- Active mass of one positive plate in a 75 Ah lead-acid cell. Four plates share the cell's charge.
- Need: at least 11 g per Ah, so 206 g on each plate. Formed mass weighs about 4 g/cm³.
- It is carried by a flat grid 148 x 166 mm and 2 mm thick, with 70 windows of 18.9 x 14.1 mm. The grid must be covered on both faces.
- Soft mats press on both faces and need the same squeeze from top to foot.
- The cell narrows by 2.9 mm from the plates' top edges to their feet, and its nine plates share that equally.
- Room for this plate at its top edge: 3 mm.
- It soaks in sulfuric acid and changes volume with each discharge.

A plate of even thickness would leave the mats tighter at the foot, so the paste carries the taper: 2.9 mm over nine plates is 0.32 mm each. I make it 2.8 mm thick at the top edge and 2.5 mm at the foot, symmetrical about the grid. That covers the metal by 0.4 mm above and 0.24 mm below.

The volume left after the grid is about 53 cm³, or 212 g, just over the 206 g needed. A thinner plate would soon fall short.

The material is a paste of leady oxide, acid and fibre, which the first charge turns to lead dioxide. It is spread through the grid as it lies flat, levelled to the taper, and cured. No glue holds it: the two faces join through the windows, which keys the paste to the grid while it swells and shrinks. It stops at the grid's outline and leaves the lug bare for casting.

The model, in CadQuery:

```python
"""Positive paste. Four of these hold about 850 g of lead dioxide, over 11 g for each of the 75 Ah."""

from math import radians, tan
import cadquery as cq

draft = 0.5
floor = 3.5
positives, plate_w, plate_h, plate_r = 4, 148, 166, 1
pos_t = 2.8
pos_grid_t = 2
pos_wire = 1.8
columns, rows, frame, top_bar, window_r = 7, 10, 2.5, 6, 1
lug_w, lug_in = 18, 2.5
mat_t = 1.5
strap_z = 177
terminal_y = 62
plate_top = floor + mat_t + plate_h
plates = 2 * positives + 1
plate_taper = 2 * draft / plates
lug_h = strap_z + lug_in - plate_top


def grid_outline():
    """Corners of a grid; its top edge lies on the x axis."""
    side, left, right = plate_w / 2, terminal_y - lug_w / 2, terminal_y + lug_w / 2
    return [(-side, -plate_h), (side, -plate_h), (side, 0), (right, 0), (right, lug_h), (left, lug_h), (left, 0), (-side, 0)]


def grid_windows(wire):
    """Size and centres of a grid's windows."""
    across, down = (plate_w - 2 * frame + wire) / columns, (plate_h - top_bar - frame + wire) / rows
    centres = [((i - (columns - 1) / 2) * across, wire / 2 - top_bar - (j + 0.5) * down) for j in range(rows) for i in range(columns)]
    return (across - wire, down - wire), centres


def grid(thick, wire):
    size, centres = grid_windows(wire)
    base = cq.Workplane("XY", origin=(0, 0, -thick / 2))
    windows = base.pushPoints(centres).rect(*size).extrude(thick).edges("|Z").fillet(window_r)
    return base.polyline(grid_outline()).close().extrude(thick).edges("|Z").fillet(plate_r).cut(windows)


def foot_t(thick):
    return thick - plate_h * tan(radians(plate_taper))


def make_positive_grid():
    return grid(pos_grid_t, pos_wire)


thick = pos_t
bare_grid = make_positive_grid()

result = (
    cq.Workplane("YZ", origin=(-plate_w / 2, 0, 0))
    .polyline([(0, -thick / 2), (0, thick / 2), (-plate_h, foot_t(thick) / 2), (-plate_h, -foot_t(thick) / 2)])
    .close()
    .extrude(plate_w)
    .edges("|Z")
    .fillet(plate_r)
    .cut(bare_grid)
)
```
